Sheer cloth falls from a header above a doll's bed to its top rails, open toward the foot so that a child can reach in; 10,000 are needed a year, and it is washed with the header. Measured from the bed's middle and the floor, the header is 6 mm thick, runs from 20 to 240 mm toward the head and has its lower edge at 758 mm, where a 10 mm lap is wanted; its last 12 mm at the head end are cut away below 773 mm for the rod. The rails' outer faces are 141 mm to either side with their tops at 348 mm, the head posts' outer corners are at 144.5 mm sideways and 264.5 mm headward up to 362 mm, a 6 mm rod stands between them on the centreline out to 265.5 mm and from 390 mm up leans 4° toward the foot, and a lower skirt, whose top edge lies against the rails at 348 mm, is lapped by 10 mm.

The cloth must grow from a narrow header to a frame nearly 290 mm wide, and pleats that fan out do this with one flat panel. There are five on each side, 30 mm apart at the header and 34 to 53 mm apart at the rails. Every fold is straight and every flank flat, so the panel opens out flat for cutting.

It runs from 768 mm down to 338 mm, which gives both 10 mm laps. The one at the header ends at 228 mm; behind that the cloth hangs free round the rod. At the rails the inner folds stand about 1 mm outside the wood, just enough for the skirt's edge beneath.

At the head end a box pleat, about 116 mm wide at the rails, steps back to 283 mm and clears the rod. The front edges start at the header's front end and reach the bed's middle at the rails, leaving the foot half open.

Polyester mesh is sheer, light and washable. It is pleated, then stitched to both sides of the header.

CAD program (FreeCAD, mm):

```python
"""Veil. Pleated on to both sides of the header, spread by the head posts and top rails, and open toward the foot.

z = 0 is at the tops of the top rails, 348 mm above the floor; the head end lies at +y.
"""

import math
import FreeCAD as App
import Part
from FreeCAD import Vector

POST_X = 135
RAIL_T = 12
RAIL_H = 24
TOP_Z = 336
CLOTH, SEAM = 0.5, 10
PRESSED_R, DRAPE_R, PLEAT_IN, PLEAT_OUT = 2, 6, 108, 38
PLEAT_TIP = math.sin(math.radians(PLEAT_IN + PLEAT_OUT) / 2) / math.cos(math.radians(PLEAT_IN - PLEAT_OUT) / 2) - 1
FRONT_Y = 20
RUFFLE_PITCH = 20
RUFFLE_T = RUFFLE_PITCH / (math.tan(math.radians(PLEAT_OUT)) - math.tan(math.radians(PLEAT_IN))) - 2 * PLEAT_TIP * PRESSED_R
HEADER_Z = 758
SEAM_X = RUFFLE_T / 2 + CLOTH
VEIL_X = SEAM_X + CLOTH
VEIL_PITCH = 30
BOX_PLEAT = 85
SKIRT_Z, SKIRT_X = TOP_Z + RAIL_H / 2, POST_X + (RAIL_T + CLOTH) / 2  # a lapped seam at the top rails joins veil and skirt
AT_HEADER = (HEADER_Z + SEAM, (VEIL_X, FRONT_Y), VEIL_X, [45 + i * VEIL_PITCH for i in range(5)], (14.5, 187), (VEIL_X, 241))
AT_RAILS = (SKIRT_Z, (SKIRT_X + CLOTH, -6), SKIRT_X + 2 * CLOTH, [55, 95, 148, 182, 228], (149.5, 268), (58, 283))


def direction(heading):
    return Vector(math.cos(math.radians(heading)), math.sin(math.radians(heading)), 0)


def folded(z, radius, flanks):
    """A level line through folded cloth, from its flanks (a point and a heading each): the point and the way at its start and at both ends of each fold."""
    (start, heading), *others = flanks
    line = [(Vector(*start, z), direction(heading))]
    for point, after in others:
        (here, way), onward = line[-1], direction(after)
        turn = way.cross(onward).z
        chord = (onward - way).cross(Vector(0, 0, math.copysign(radius, turn)))
        crease = here + way * ((Vector(*point, z) - here - chord).cross(onward).z / turn)
        line += [(crease, way), (crease + chord, onward)]
    return line


def both_halves(line):
    return line + [(Vector(-at.x, at.y, at.z), Vector(way.x, -way.y, -way.z)) for at, way in reversed(line)]


def pleats(x, ys, radius):
    return [((x - PLEAT_TIP * radius, y), heading) for y in ys for heading in (PLEAT_IN, PLEAT_OUT)][1:]


def tangent_arc(a, way, b):
    """The arc that leaves a along the unit vector way and ends at b."""
    chord = b - a
    length = chord.Length
    middle = a + (way * length + chord) * (length / (2 * (length + way.dot(chord))))
    return Part.Arc(a, middle, b).toShape()


def cloth_section(line):
    sides = [[(at + way.cross(Vector(0, 0, out)), way) for at, way in line] for out in (-CLOTH / 2, CLOTH / 2)]
    one, other = [
        [
            tangent_arc(a, way, b) if i % 2 else Part.makeLine(a, b)
            for i, ((a, way), (b, _)) in enumerate(zip(side, side[1:]))
        ]
        for side in sides
    ]
    start, end = [Part.makeLine(sides[0][i][0], sides[1][i][0]) for i in (0, -1)]
    return Part.Wire(one + [end] + other[::-1] + [start])


def cloth(lower, upper):
    """One thickness of cloth between two lines. Its flanks are flat and its folds straight, so it opens out flat."""
    return Part.makeLoft([cloth_section(lower), cloth_section(upper)], True, True)


def veil_line(z, front, x, ys, corner, back):
    flanks = [(front, 90), *pleats(x, ys, DRAPE_R), (corner, PLEAT_IN), (corner, 180), ((back[0], corner[1] + DRAPE_R), BOX_PLEAT), (back, 180)]
    return both_halves(folded(z - SKIRT_Z, DRAPE_R, flanks))


def veil_lines():
    """It runs on past the rails, over the skirt's edge."""
    top, lap = veil_line(*AT_HEADER), SEAM / (AT_HEADER[0] - SKIRT_Z)
    return [(at + (at - above) * lap, way) for (at, way), (above, _) in zip(veil_line(*AT_RAILS), top)], top


result = cloth(*veil_lines())
Part.show(result)
```
